A trim router with a 65 mm barrel is held upright on the moving rail of a CNC machine, and this is the half of its mount that stays on the rail. From the barrel's axis and the mount's mid height, the rail's flat face lies 44 mm behind. The face is 60 mm wide, with a central groove 9.2 mm wide at the mouth and 45° flanks 1.5 mm deep. M5 slot nuts wait at ±20 mm across and ±11 mm up. A removable front half is drawn on by M4 screws at ±39 mm across and ±17.5 mm up. The slide can push with 194 N along the axis, and cutting adds 25 N sideways 83 mm below mid height. The router runs warm. Staff swap routers with hand tools; 80 mounts a year.

With 80 a year and pockets on several sides, I print it in ABS. The bore stands upright on the printer, so the squeeze runs along the layers instead of pulling them apart.

The block is 50 mm high and ends level with the barrel's axis. Wells for the M5 screws open towards the bore and leave 8 mm of plastic on the rail. Large washers spread each screw's 420 N to 2.7 MPa, and spring washers follow the creep. Four screws hold 4 × 420 × 0.25 = 420 N by friction, twice the slide's push. A rib 1.2 mm high sits in the rail's groove and finds its middle. Its play of 0.3 mm on each side still lets the block lean by 0.6 / 50 = 0.012, or 0.7°, which is 1 mm at 83 mm below mid height. So the underside is set square to the rail's edge before the M5 screws are drawn tight.

The M4 nuts and washers slide into pockets from the bore and stay there when the front half is off. Pitched roofs over the wells print without support, and a 0.8 mm lead-in eases the top of the bore.

CAD program (FreeCAD, mm):

```python
"""Clamp body. The barrel's axis is z, and the rail lies towards +y. The underside is z = 0, so the mount's mid height is z = 25."""

import math
import FreeCAD as App
import Part
from FreeCAD import Vector

CELL = 20
V_MOUTH = 9.2
M3 = 3
M4 = 4
M5 = 5
CLEAR = {M3: 3.4, M4: 4.5, M5: 5.5}
EDGE = 0.3  # lead-in chamfer
WASHERS = {"Washer": (10, 5.3, 1), "Washer M4": (9, 4.3, 0.8), "Large washer": (15, 5.3, 1), "Lock washer": (9, 5.3, 0.6),  # outside, bore, thickness
           "Spring washer": (8.8, 5.1, 1.6), "Spring washer M4": (7, 4.1, 1.2), "Shim": (8, 5, 2), "Screw shim": (12, 8, 1),
           "Contact washer": (12, 5.1, 1.1)}
Z_RAIL_W = 3 * CELL
ROUTER_D = 65
ROUTER_OUT = 44
CLAMP_H = 50
CLAMP_HALF = 46
CLAMP_BOLTS = (78, 35)
CLAMP_NUT_AT = 8
CLAMP_SCREWS, CLAMP_BACK, CLAMP_LEAD_IN = (2 * CELL, 22), 8, 0.8
CLAMP_KEY, CLAMP_PLAY = 1.2, 0.3  # height of the rib in the rail's middle slot; room round rib, washers and nuts
LOCK_NUTS = {M4: (7, 3.2, 5), M5: (8, 4.7, 6.2)}  # flats, hexagon, height


def outline(corners):
    """A polygon through corners (x, y, radius)."""
    points = [Vector(x, y, 0) for x, y, radius in corners]
    bends = []  # start, middle and end of each corner's arc
    for i, (x, y, radius) in enumerate(corners):
        corner = points[i]
        if radius:
            before = (points[i - 1] - corner).normalize()
            after = (points[(i + 1) % len(points)] - corner).normalize()
            half = before.getAngle(after) / 2
            reach = radius / math.tan(half)
            middle = corner + (before + after).normalize() * (radius / math.sin(half) - radius)
            bends.append((corner + before * reach, middle, corner + after * reach))
        else:
            bends.append((corner, None, corner))
    edges = []
    for i, (start, middle, end) in enumerate(bends):
        edges.append(Part.LineSegment(bends[i - 1][2], start).toShape())
        if middle is not None:
            edges.append(Part.Arc(start, middle, end).toShape())
    return Part.Face(Part.Wire(edges))


def both_sides(half):
    return half + [(-x, y, radius) for x, y, radius in reversed(half)]


def lead_in(d, z, way, size=EDGE):
    """Cutter that chamfers the mouth of a bore about z, which opens at z towards way."""
    return Part.makeCone(d / 2 + size, d / 2 - size, 2 * size, Vector(0, 0, z), Vector(0, 0, -way))


def clamp_bolts():
    return [(i * CLAMP_BOLTS[0] / 2, (CLAMP_H + k * CLAMP_BOLTS[1]) / 2) for i in (-1, 1) for k in (-1, 1)]


def clamp_screws():
    return [(i * CLAMP_SCREWS[0] / 2, (CLAMP_H + k * CLAMP_SCREWS[1]) / 2) for i in (-1, 1) for k in (-1, 1)]


def bores_along_y(places, d, y0, y1):
    return [Part.makeCylinder(d / 2, y1 - y0, Vector(x, y0, z), Vector(0, 1, 0)) for x, z in places]


def screw_room(x, z, d, depth):
    """A round pocket along y with a pitched roof."""
    r = d / 2
    side = r / math.sqrt(2)
    right, left = Vector(x + side, 0, z + side), Vector(x - side, 0, z + side)
    top = Vector(x, 0, z + r * math.sqrt(2))
    wire = Part.Wire([Part.Arc(left, Vector(x, 0, z - r), right).toShape(),
                      Part.LineSegment(right, top).toShape(),
                      Part.LineSegment(top, left).toShape()])
    return Part.Face(wire).extrude(Vector(0, depth, 0))


counterbore, key = WASHERS["Large washer"][0] + 2 * CLAMP_PLAY, V_MOUTH / 2 - CLAMP_PLAY
(washer, _, thin), (flats, _, tall) = WASHERS["Washer M4"], LOCK_NUTS[M4]

body = outline(both_sides([(CLAMP_HALF, 0, 1), (CLAMP_HALF, 20, 20), (Z_RAIL_W / 2, ROUTER_OUT, 2),
                           (key, ROUTER_OUT, 0), (key - CLAMP_KEY, ROUTER_OUT + CLAMP_KEY, 0)])).extrude(Vector(0, 0, CLAMP_H))
body = body.cut(Part.makeCylinder(ROUTER_D / 2, CLAMP_H))
body = body.cut(lead_in(ROUTER_D, CLAMP_H, 1, CLAMP_LEAD_IN))

# room for screw and washers, with a pitched roof that prints without support
for x, z in clamp_screws():
    body = body.cut(screw_room(x, z, counterbore, ROUTER_OUT - CLAMP_BACK))
for bore in bores_along_y(clamp_screws(), CLEAR[M5], 0, ROUTER_OUT):
    body = body.cut(bore)
for bore in bores_along_y(clamp_bolts(), CLEAR[M4], 0, CLAMP_NUT_AT + 9):
    body = body.cut(bore)

# Washers and lock nuts slide in from the bore, and lie on the floors of their pockets when the cap is off
levels, slot = [z for x, z in clamp_bolts() if x > 0], washer + CLAMP_PLAY
width = CLAMP_BOLTS[0] + slot
for z in levels:
    body = body.cut(Part.makeBox(width, thin + CLAMP_PLAY, slot, Vector(-width / 2, CLAMP_NUT_AT, z - slot / 2)))

seat = flats + CLAMP_PLAY
corner = seat / math.sqrt(3)  # from the nut's centre to a corner of its hexagon
inner, outer = CLAMP_BOLTS[0] / 2 + corner / 2, CLAMP_BOLTS[0] / 2 + corner
for z in levels:
    profile = [(-inner, -seat / 2), (inner, -seat / 2), (outer, 0), (inner, seat / 2),
               (inner, slot / 2), (-inner, slot / 2), (-inner, seat / 2), (-outer, 0)]
    points = [Vector(x, CLAMP_NUT_AT, z + dz) for x, dz in profile]
    pocket = Part.Face(Part.makePolygon(points + points[:1]))
    body = body.cut(pocket.extrude(Vector(0, thin + tall + CLAMP_PLAY, 0)))

result = body.removeSplitter()
Part.show(result)
```
